This part is the floor of a six-legged walking robot's body. It ties six leg brackets together and carries the controller board. One is needed a year.

Measure from the body's centre and the part's underside.
- Brackets: six upright flat webs, 18 mm wide, at 60° steps. Their inner faces stand 60 mm from the centre. Each takes one level M3 screw, 8 mm above the underside.
- Load: a stalled leg pulls or pushes its screw radially with 61 N.
- Board: 70 x 88 mm, centred, on four 6 mm round spacers with M3 screws through them, on a 48 mm square. The board's 70 mm sides and two sides of the square run parallel to the line through two opposite brackets.
- The board's screws are tightened from above, with nuts below.
- Mass: under 30 g.
- Indoor use.

The webs are upright and the board lies flat, so one sheet with turned-up tabs meets both. I cut it by laser from 1.5 mm aluminium 5052-H32 and fold six tabs on the brake at 1.5 mm inside radius, which needs no tooling for a single piece.

Each tab is 18 mm wide, like the web behind which it stands, and 13 mm high, with a 3.4 mm hole at 8 mm. The 61 N pull acts 7.25 mm above the sheet's middle: 442 N mm on 6.75 mm³ is 66 MPa at the bend, about a third of yield.

A full hexagon, 107 mm across its flats, would weigh about 40 g before its tabs. I open it to a rim 7.5 mm wide and leave two rails, 10 mm wide, under the board's screws. That takes out about 23 g. The window's corners have 10 mm radii, and the rails meet the rim in 3 mm radii.

CAD program (build123d, mm):

```python
"""Lower plate."""

from build123d import *

LEGS = 6
LEG_PITCH = 360 / LEGS
SHEET = 1.5
BEND_R = 1.5
STRIP_W = 18
M3_CLEAR = 3.4
BODY_RADIUS = 60  # centre to the faces that carry the hip forks
BODY_FLATS, RING_W, WINDOW_R = 107, 7.5, 10
TAB_H, TAB_HOLE_Z, TAB_CORNER = 13, 8, 3  # tabs behind the hip forks, from the plate's outer face
RAIL_W, RAIL_CORNER = 10, 3  # two rails of the lower plate carry the board
BOARD_BOLTS = 48


def ring_window():
    with BuildSketch() as window:
        RegularPolygon(BODY_FLATS / 2 - RING_W, LEGS, major_radius=False)
        fillet(window.vertices(), WINDOW_R)
    return window.sketch


def rail_windows():
    with BuildSketch() as windows:
        add(ring_window())
        with GridLocations(0, BOARD_BOLTS, 1, 2):
            Rectangle(2 * BODY_RADIUS, RAIL_W, mode=Mode.SUBTRACT)
        fillet([v for v in windows.vertices() if abs(abs(v.Y) - BOARD_BOLTS / 2) <= RAIL_W / 2 + 0.01], RAIL_CORNER)
        with GridLocations(BOARD_BOLTS, BOARD_BOLTS, 2, 2):
            Circle(M3_CLEAR / 2)
    return windows.sketch


openings = rail_windows()

root = BODY_RADIUS - SHEET - BEND_R
with BuildPart() as tab:
    with BuildSketch(Plane.XZ) as section:
        Polygon((root - RING_W / 2, 0), (BODY_RADIUS, 0), (BODY_RADIUS, TAB_H), (BODY_RADIUS - SHEET, TAB_H), (BODY_RADIUS - SHEET, SHEET), (root - RING_W / 2, SHEET), align=None)
        fillet(section.vertices().sort_by_distance((BODY_RADIUS, 0, 0))[0], BEND_R + SHEET)
        fillet(section.vertices().sort_by_distance((BODY_RADIUS - SHEET, SHEET, 0))[0], BEND_R)
    extrude(amount=STRIP_W / 2, both=True)
    fillet(tab.edges().filter_by(Axis.X).group_by(Axis.Z)[-1], TAB_CORNER)
    with Locations(Plane((BODY_RADIUS, 0, TAB_HOLE_Z), z_dir=(1, 0, 0))):
        Hole(M3_CLEAR / 2)
with BuildPart() as plate:
    with BuildSketch():
        RegularPolygon(BODY_FLATS / 2, LEGS, major_radius=False)
        RegularPolygon(root, LEGS, major_radius=False, rotation=LEG_PITCH / 2, mode=Mode.INTERSECT)
        add(openings, mode=Mode.SUBTRACT)
    extrude(amount=SHEET)
    with PolarLocations(0, LEGS):
        add(tab.part)

result = plate.part
```
